Design the shelf that holds the lower, fixed bearing of a patient lift's ball screw. Datum: the screw's axis at the shelf's top face; x across, y to the rear, in mm.

Two steel posts stand beside it, with inner faces at x = ±50 from y = -15 to 35 and 4 mm corner radii. The bearing housing has a 52 square flange, a 40 pilot that reaches 17 down, and four M5 screws on a 50 circle at 45°. They reach 10 below the flange seat. It must be set true to rails on the posts' fronts.

Runner blocks pass the shelf in front, with inner faces at x = ±48, back to y = -24. Between them pass the carriage's screw heads, back to y = -41. The rear cover is at y = 48. The motor hangs from another shelf 83 below; its four M5 cap screws, on a 52 circle at 0° and 90°, are tightened from above.

Thrust is 3,000 N, 6,000 N at peak, up or down. 100 a year.

The shelf passes up to 6,000 N from the bearing into two posts 100 mm apart. An 8 mm S355 plate, laser-cut and welded between them, does this without brackets. Each side carries 3,000 N from the screws, 32 mm away. Even as a plain cantilever on 38 mm of straight edge that is 96,000 / 405 = 237 MPa, two thirds of the yield.

Ahead of the posts the plate narrows to 90 mm, so the runner blocks pass with 3 mm at each side. The slanted shoulders also keep it off the posts' rounded front corners.

Welding pulls the plate out of place, so its screw holes are drilled afterwards, from a jig on the rail seats. The 42 mm bore leaves 1 mm all round the pilot, so the housing can be set true to the rails sideways. Shims under its flange take out the plate's tilt: 0.1 mm across the 52 mm flange would put the screw 1.3 mm out at 700 mm up. Four M5 threads go through the full 8 mm. Four 7 mm holes on the 52 circle let a long hexagon driver reach the motor's screws below. These are tightened before the bearing goes on, as its flange then covers half of each hole.

The part in FreeCAD (millimetres):

```python
"""Screw deck. Its top face is z = 0, as in the brief, but the screw's axis stands at y = 42: take 42 off y to get the brief's."""

import math
import FreeCAD as App
import Part
from FreeCAD import Vector

POST = (40, 50, 2, 4)
POST_X = 70
POST_FRONT = 27
POST_Y = POST_FRONT + POST[1] / 2
PLATE_T = 8
SCREW_Y = 42
SUPPORT_PCD = 50
DECK_BORE = 42
LIFT_MOTOR_PCD = 52


def circle_of(count, d, start=0):
    return [(d / 2 * math.cos(a), d / 2 * math.sin(a)) for a in (math.radians(start + k * 360 / count) for k in range(count))]


def holes(shape, spots, d, depth):
    return shape.cut([Part.makeCylinder(d / 2, depth, Vector(x, y, -depth)) for x, y in spots])


def mirrored(half):
    """Corners of an outline that is symmetric about x = 0."""
    return half + [(-x, y) for x, y in half[::-1]]


SUPPORT_SPOTS = [(x, y + SCREW_Y) for x, y in circle_of(4, SUPPORT_PCD, 45)]
LIFT_MOTOR_SPOTS = [(x, y + SCREW_Y) for x, y in circle_of(4, LIFT_MOTOR_PCD)]
DECK_HALF = POST_X - POST[0] / 2


def deck(front):
    corners = mirrored([(DECK_HALF - 5, front), (DECK_HALF - 5, POST_FRONT + 2), (DECK_HALF, POST_FRONT + 7), (DECK_HALF, POST_Y + 20), (DECK_HALF - 12, POST_Y + 30)])
    outline = Part.makePolygon([Vector(x, y, -PLATE_T) for x, y in corners + corners[:1]])
    slab = Part.Face(outline).extrude(Vector(0, 0, PLATE_T))
    front_corners = [
        e for e in slab.Edges
        if abs(abs(e.CenterOfMass.x) - (DECK_HALF - 5)) < 1e-3 and abs(e.CenterOfMass.y - front) < 1e-3
    ]
    slab = slab.makeFillet(5, front_corners)
    return holes(slab, [(0, SCREW_Y)], DECK_BORE, PLATE_T)


plate = deck(SCREW_Y - 34)
plate = holes(plate, SUPPORT_SPOTS, 5, PLATE_T)
plate = holes(plate, LIFT_MOTOR_SPOTS, 7, PLATE_T)  # for the driver of the motor's screws

result = plate
Part.show(result)
```
